The electrics of a small ward cart need a floor of their own, hung between two frame rails above the motors. Twenty are needed a year.

Datum: the cart's middle, x along travel, heights from the floor.
- Rails: tops at 115 mm, y from 115 to 145 mm on both sides, with M5 threads at x ±100, y ±137.
- Motor brackets reach in to y ±113, at heights 87 to 95. The motors' tops are at 71.
- Battery, 151 x 65 mm and 2.1 kg, centred at (0, 72); its strap takes M4 at (±90, 72).
- Control board on M3 at x 141 and 215, y -60, 15 and 90.
- Two driver boards on M3 at x ±35, y -95, -49, -23 and 23.
- Fuse holder on M4 at (150, -76).
- Motor plugs pass grommets for 26 mm holes at (±120, 0).
- Everything is fitted from above. The maker folds up to 400 mm.

The tray hangs between the rails and has to clear the motors. Its underside is at 80 mm, 9 mm above them. Walls rise 35 mm from there and turn out into flanges that lie on the rails, so the weight rests on the rails and the four screws only locate it.

I use 1.5 mm aluminium 5052-H32, laser-cut and folded. The walls stiffen the thin floor, and the longest fold is 380 mm, inside the brake's limit. The floor is 216 mm wide inside. That leaves 3.5 mm between each wall and the brackets' feet.

The end lips are 14 mm high and 213 mm wide, narrower than the floor, so that they can be folded before the walls. All board and strap holes are sized for clinched nuts and standoffs: 4.2 mm for M3 and 5.4 mm for M4. Nobody then has to hold a nut underneath. The flange holes are 6.5 mm for M5, because four bends lie between the two rows.

CAD program (CadQuery, mm):

```python
"""Floor tray. z = 0 is its underside, 80 mm above the floor that the cart stands on."""

import cadquery as cq

TUBE = 20
DRIVE_RAIL_W = 30
RAIL_NUT_OFF = 7
LOW_RAIL_Z = 105
DRIVE_RAIL_Y = 130
SHEET_T = 1.5  # aluminium sheet, bent with an inside radius of one thickness
FLOOR_Z, FLOOR_X0, FLOOR_X1, FLOOR_W, FLOOR_LIP = 80, -150, 230, 216, 14
FLOOR_RISE, FLOOR_REACH = LOW_RAIL_Z + TUBE / 2 - FLOOR_Z, DRIVE_RAIL_Y + DRIVE_RAIL_W / 2
FLOOR_SCREW_X = (-100, 100)
GROMMET_X, FLOOR_GROMMET_HOLE = 120, 26  # each passes the plugs of two motor leads
BATTERY_Y = 72  # close to the tray's wall at +y, against weight that the cart carries on its other side
STRAP_SCREW_X = 90
FUSE_X, FUSE_Y, FUSE_EAR = 150, -90, 14
CONTROL_X = 178
CONTROL_Y = 15
CONTROL_HOLES = [(x, y) for x in (-37, 37) for y in (-75, 0, 75)]
DRIVER_Y = (-72, 0)
DRIVER_HOLES = [(x, y) for x in (-35, 35) for y in (-23, 23)]
LOOSE = {3: 4, 4: 5.5, 5: 6.5}  # where a pattern crosses bends; the frame is drilled after welding
CLINCH_HOLE = {3: 4.2, 4: 5.4}
SIDES = (-1, 1)
FLOOR_SCREWS = [(x, s * (DRIVE_RAIL_Y + RAIL_NUT_OFF)) for s in SIDES for x in FLOOR_SCREW_X]
FLOOR_GROMMETS = [(s * GROMMET_X, 0) for s in SIDES]
FLOOR_NUTS = [(-STRAP_SCREW_X, BATTERY_Y), (STRAP_SCREW_X, BATTERY_Y), (FUSE_X, FUSE_Y + FUSE_EAR)]
STANDOFFS = [(CONTROL_X + x, CONTROL_Y + y) for x, y in CONTROL_HOLES] + [(x, middle + y) for middle in DRIVER_Y for x, y in DRIVER_HOLES]


def end_lips(t=SHEET_T):
    """The floor with a lip turned up at each end."""
    left, right = FLOOR_X0 - 2 * t, FLOOR_X1 + 2 * t
    return (
        cq.Workplane("XZ")
        .polyline([
            (left, FLOOR_LIP), (left, 0), (right, 0), (right, FLOOR_LIP),
            (right - t, FLOOR_LIP), (right - t, t), (left + t, t), (left + t, FLOOR_LIP),
        ])
        .close()
        .extrude(FLOOR_W / 2 - t, both=True)
        .edges("|Y exc (<Z or >Z)").fillet(t)
        .edges("|Y and <Z").fillet(2 * t)
    )


def side_walls(t=SHEET_T):
    """The floor with its side walls and the flanges that lie on the drive rails."""
    inner, outer, top = FLOOR_W / 2, FLOOR_W / 2 + t, FLOOR_RISE + t
    return (
        cq.Workplane("YZ", origin=((FLOOR_X0 + FLOOR_X1) / 2, 0, 0))
        .polyline([
            (-FLOOR_REACH, FLOOR_RISE), (-outer, FLOOR_RISE), (-outer, 0),
            (outer, 0), (outer, FLOOR_RISE), (FLOOR_REACH, FLOOR_RISE),
            (FLOOR_REACH, top), (inner, top), (inner, t),
            (-inner, t), (-inner, top), (-FLOOR_REACH, top),
        ])
        .close()
        .extrude((FLOOR_X1 - FLOOR_X0) / 2, both=True)
        .edges("|X exc (<Z or >Z or <Y or >Y)").fillet(t)
        .edges("(|X and (<Z or >Z)) exc (<Y or >Y)").fillet(2 * t)
    )


tray = end_lips().union(side_walls())
for spots, d in ((FLOOR_SCREWS, LOOSE[5]), (FLOOR_GROMMETS, FLOOR_GROMMET_HOLE), (FLOOR_NUTS, CLINCH_HOLE[4]), (STANDOFFS, CLINCH_HOLE[3])):
    holes = cq.Workplane("XY").pushPoints(spots).circle(d / 2).extrude(2 * FLOOR_RISE, both=True)
    tray = tray.cut(holes)

result = tray
```
